Five contact sleeves are pushed into a charging socket from behind. This part keeps them there and covers their wire terminals. Positions are from the socket's axis, X toward the wall and Y up; levels are from the ends of two pillars on the casing for 2.9 mm tapping screws, at (20, −12.5) and (−20, 12.5).
- Line, neutral and earth at X −16, 16 and 0: collars 10 mm across, terminals 7 mm, M3 × 4 set screws, which stand 1.3 mm proud of the terminal when tight.
- Pilots CP and PP at (8, 11.2) and (−8, 11.2): collars 7 mm, terminals 4.6 mm, M2 × 3 set screws, which stand 1 mm proud.
- The collars' rear faces lie inside the casing's bores, 6 mm ahead of the pillars' ends; earth 8 mm, CP 4 mm.
- Each terminal runs 18 mm back from its collar. Its set screw sits 4 mm from the end and must be reached from the side with a driver.
- A plug pushes the contacts backward with up to 100 N in all.
- Sleeves must not turn while a screw is tightened.
- 230 V, 16 A, up to 50 °C outdoors.
- 20,000 a year.

One plate holds all five sleeves, so two screws do the work of five fixings. They sit opposite each other about the axis and share the plug's push: 100 / 2 = 50 N each.

From the 2.5 mm plate, a tubular chimney reaches into each bore and bears on the collar. The chimneys are 6 mm long, but 8 mm for earth and 4 mm for CP, which keeps the sleeves at their different depths.

Behind the plate, a shroud surrounds each terminal to its full length, so no bare barrel stands beside its neighbour. A slot in the shroud lets the set screw through. It is 0.6 mm wider than the screw, which therefore also stops the sleeve from turning. The slots point 40° below the row for the three power terminals and 40° above it for the pilots. A driver then passes the next shroud with about 4 mm to spare.

The part is injection moulded in PA6-GF30 V0, which stays stiff when warm and is flame-retardant beside live terminals.

The model, in CadQuery:

```python
"""Contact carrier. Z runs out toward the plug; the pillars' ends lie at Z = -86 (CARRIER_Z)."""

from math import radians, sqrt, tan
import cadquery as cq

DRAFT = 0.6
WELL_D = 51.8
WELL_FLAT = 18.9
WELL_RIM = -39
CASE = 2.5
POWER_AT = {"L": (-16, 0), "N": (16, 0), "PE": (0, 0)}  # a socket's face reads PP CP over L1 PE N
PILOTS_AT = {"CP": (8, 11.2), "PP": (-8, 11.2)}
POWER = dict(collar=10, barrel=7, screw=3)
PILOT = dict(collar=7, barrel=4.6, screw=2)
COLLAR_Z = WELL_RIM - 36
COLLAR_T = 5
BARREL_L = 18
FERRULE_L = 8
BARREL_END = -COLLAR_T - BARREL_L  # a pillar terminal, which ends level with its shroud
LEAD = {"PE": 2, "CP": -2}  # the earth makes first and breaks last; the control pilot breaks first
WAYS = {net: (place, size, COLLAR_Z + LEAD.get(net, 0)) for places, size in ((POWER_AT, POWER), (PILOTS_AT, PILOT)) for net, place in places.items()}
SEATS = {net: cq.Location((*place, seat), (0, 0, 1), 220 if net in POWER_AT else 140) for net, (place, _, seat) in WAYS.items()}  # each screw faces past its neighbour
CARRIER_SCREWS, CARRIER_Z = [(20, -12.5), (-20, 12.5)], COLLAR_Z - 11


def peg(place, d, zs, draft=DRAFT):
    """A round boss or hole, d across at the first level."""
    end = d / 2 - abs(zs[1] - zs[0]) * tan(radians(draft))
    return (
        cq.Workplane("XZ")
        .polyline([(0, zs[0]), (d / 2, zs[0]), (end, zs[1]), (0, zs[1])])
        .close()
        .revolve(360, (0, 0), (0, 1))
        .translate((*place, 0))
    )


radius, flat = WELL_D / 2 + CASE, WELL_FLAT + CASE
half_flat = sqrt(radius**2 - flat**2)
carrier = (
    cq.Workplane("XY", origin=(0, 0, CARRIER_Z))
    .moveTo(-half_flat, flat)
    .threePointArc((0, -radius), (half_flat, flat))
    .close()
    .extrude(-CASE, taper=DRAFT)
)

for net, (place, size, seat) in WAYS.items():  # chimneys bear on the collars; shrouds cover the terminals, and their slots key the screws
    carrier = carrier.union(peg(place, size["collar"], (CARRIER_Z, seat - COLLAR_T)))
    carrier = carrier.union(peg(place, size["barrel"] + 3.6, (CARRIER_Z - CASE, seat + BARREL_END)))
    carrier = carrier.cut(peg(place, size["barrel"] + 0.6, (seat - COLLAR_T, seat + BARREL_END)))
    reach = size["barrel"] / 2 + 2
    slot = (
        cq.Workplane("XY", origin=(0, 0, BARREL_END))
        .center(reach / 2, 0)
        .rect(reach, size["screw"] + 0.6)
        .extrude(FERRULE_L - 2, taper=DRAFT)
    )
    carrier = carrier.cut(cq.Workplane(obj=slot.val().moved(SEATS[net])))

for place in CARRIER_SCREWS:
    carrier = carrier.cut(peg(place, 3.2, (CARRIER_Z, CARRIER_Z - CASE), 0))

result = carrier
```
